Two identical rings carry the turning hose spigot on a pool cleaner, one on each side of the spigot's flange. That makes 60,000 a year.

The spigot's journal is 40 mm in diameter at the flange and tapers to 39.8 mm about 9 mm away on either side; its flange is 46.4 mm across and 2.4 mm thick. One ring sits in the body's neck, bore 43 mm, end face 48 mm across. The other sits in a collar with a 43 mm seat, 7.5 mm deep, below which the collar's bore is 48.1 mm. From the neck's end face to the collar's ceiling there are 6.45 mm for both rings and the flange. The hose pulls with up to 60 N and also bends the spigot sideways. Everything runs in chlorinated pool water with some grit, without grease, and some leakage is fine.

Running wet and ungreased against a plastic journal calls for a slippery material that chlorine leaves alone. Acetal fails on the second point, so I mould the rings in HDPE.

Each is a flanged bush. The flange takes thrust: it is 1.8 mm thick, so two of them and the 2.4 mm spigot flange fill 6.0 of the 6.45 mm and leave 0.45 mm of play in all. At 60 N the face carries 60 / 377 mm² = 0.16 MPa.

The sleeve takes the bending. It is 7 mm long, 42.9 mm outside for its seat and 40.3 mm inside for the journal. The bore narrows to 40.1 mm at the sleeve's end, where the journal is down to 39.8 mm, so the play stays at about 0.3 mm. With one sleeve pointing each way, the pair guides the spigot over about 20 mm. The bore's edge at the thrust face is relieved by 0.3 mm. A small flat on the flange's rim keeps the gate's scar inside the 48.1 mm bore.

CAD program (build123d, mm):

```python
"""Bearing ring. A flanged bush; one lies in the neck and one in the collar, with the spigot's flange between them. z = 0 is the thrust face."""

from build123d import *

WALL = 2.5
SCAR = 0.6  # room for what is left of a gate
NECK_R = 24
JOURNAL_R = 20
BEARING_WEB = 1.8
BEARING_SLEEVE = 7
SWIVEL_PLAY = 0.15

bore, outer, end = JOURNAL_R + SWIVEL_PLAY, NECK_R - WALL - 0.05, BEARING_WEB + BEARING_SLEEVE
with BuildPart() as part:
    with BuildSketch(Plane.XZ):
        Polygon((bore + 0.3, 0), (NECK_R - 0.05, 0), (NECK_R - 0.05, BEARING_WEB), (outer, BEARING_WEB), (outer - 0.1, end - 0.6),
                (outer - 0.4, end), (bore - 0.1, end), (bore, 0.4), align=None)
    revolve(axis=Axis.Z)
    # Flat for the gate
    split(bisect_by=Plane.YZ.offset(NECK_R - SCAR), keep=Keep.BOTTOM)

result = part.part
```
